This hub ties a brake's friction disc to the motor shaft. The disc must turn with it and yet slide freely by a few tenths along the axis. z runs from the hub's front end.

The shaft is 34.96 h6. A circlip holds the hub at z 0, and a 39 collar stops it at z 24. A key, 6 wide and 18 long, is centred at z 12 and stands up to 20 mm from the axis. The disc is 5 thick, lies at z 18 to 23, and is of a brittle phenolic compound; its bore will be cut to suit your hub. The brake holds 16.8 N m, and the slack between hub and disc may reach 0.3° at most. On assembly the hub passes blind through the disc, and it turns inside a 50 mm bore. Number a year: 12,000.

The disc's compound is the weak partner, so the load is spread over many teeth: a spline of module 1.5 with 31 teeth and straight 30° flanks. At radius 23.25 the torque is 723 N. Flanks 1.35 high and on average 4.5 long in the disc then see some 4 MPa.

The teeth are 0.1 thinner than the disc's gaps, which gives 0.25° of slack and lets the disc slide. Their tips reach 47.9 across and clear the 50 bore by 1 mm a side.

Spline and keyway run the full length, so the hub is pressed from powder in one stroke and sintered, and only the 35 H7 bore is ground. Chamfers on both ends help it find the disc. The keyway reaches 20.3 from the axis, 0.3 above the key. A tooth stands over its middle; at its corners 1.9 mm of wall remain. Retaining compound in the bore takes up the key's play.

The part in CadQuery (millimetres):

```python
"""Brake hub."""

import math
import cadquery as cq

LEAD_IN = 0.5
PILOT_PLAY = 0.04
CORE_SEAT_D = 35
HUB_LENGTH = 24
HUB_KEYWAY_TO = 20.3
SPLINE_MODULE, SPLINE_TEETH, SPLINE_ANGLE, SPLINE_PLAY = 1.5, 31, 30, 0.1  # straight flanks
SPLINE_R = SPLINE_MODULE * SPLINE_TEETH / 2
SPLINE_TIP = 0.45 * SPLINE_MODULE
SPLINE_ROOT = 0.6 * SPLINE_MODULE
HUB_KEY = (6, 6, 18)
LAND = 0.2


def compact(outline, bore, length):
    """A pressed powder part whose end chamfers stop at a flat, so that the punches have no feather edge."""
    pressed = (
        cq.Workplane("XY", origin=(0, 0, LEAD_IN))
        .polyline(outline).close()
        .circle(bore / 2)
        .extrude(length - 2 * LEAD_IN)
    )
    land = (
        cq.Workplane("XY")
        .polyline(outline).close()
        .offset2D(-LAND, "intersection")
        .extrude(length)
        .cut(cq.Workplane("XY").circle(bore / 2 + LAND).extrude(length))
        .faces("<Z or >Z").edges()
        .chamfer(LEAD_IN)
    )
    return pressed.union(land)


def spline_outline(below, above, play=0):
    """Teeth that reach so far below and above the pitch circle, one of them on +Y."""
    half, lean = (math.pi * SPLINE_MODULE / 2 - play) / 2, math.tan(math.radians(SPLINE_ANGLE))
    flank = [(SPLINE_R + h, half - h * lean) for h in (-below, above)]
    tooth = [(r, -w) for r, w in flank] + flank[::-1]
    points = []
    for k in range(SPLINE_TEETH):
        a = math.radians(90 + 360 / SPLINE_TEETH * k)
        points += [(r * math.cos(a) - w * math.sin(a), r * math.sin(a) + w * math.cos(a)) for r, w in tooth]
    return points


bore = CORE_SEAT_D

outline = spline_outline(SPLINE_ROOT, SPLINE_TIP, SPLINE_PLAY)
keyway = cq.Workplane("XY").box(
    HUB_KEY[0] + PILOT_PLAY, HUB_KEYWAY_TO, HUB_LENGTH, centered=(True, False, False)
)
hub = compact(outline, bore, HUB_LENGTH).cut(keyway)

result = hub
```
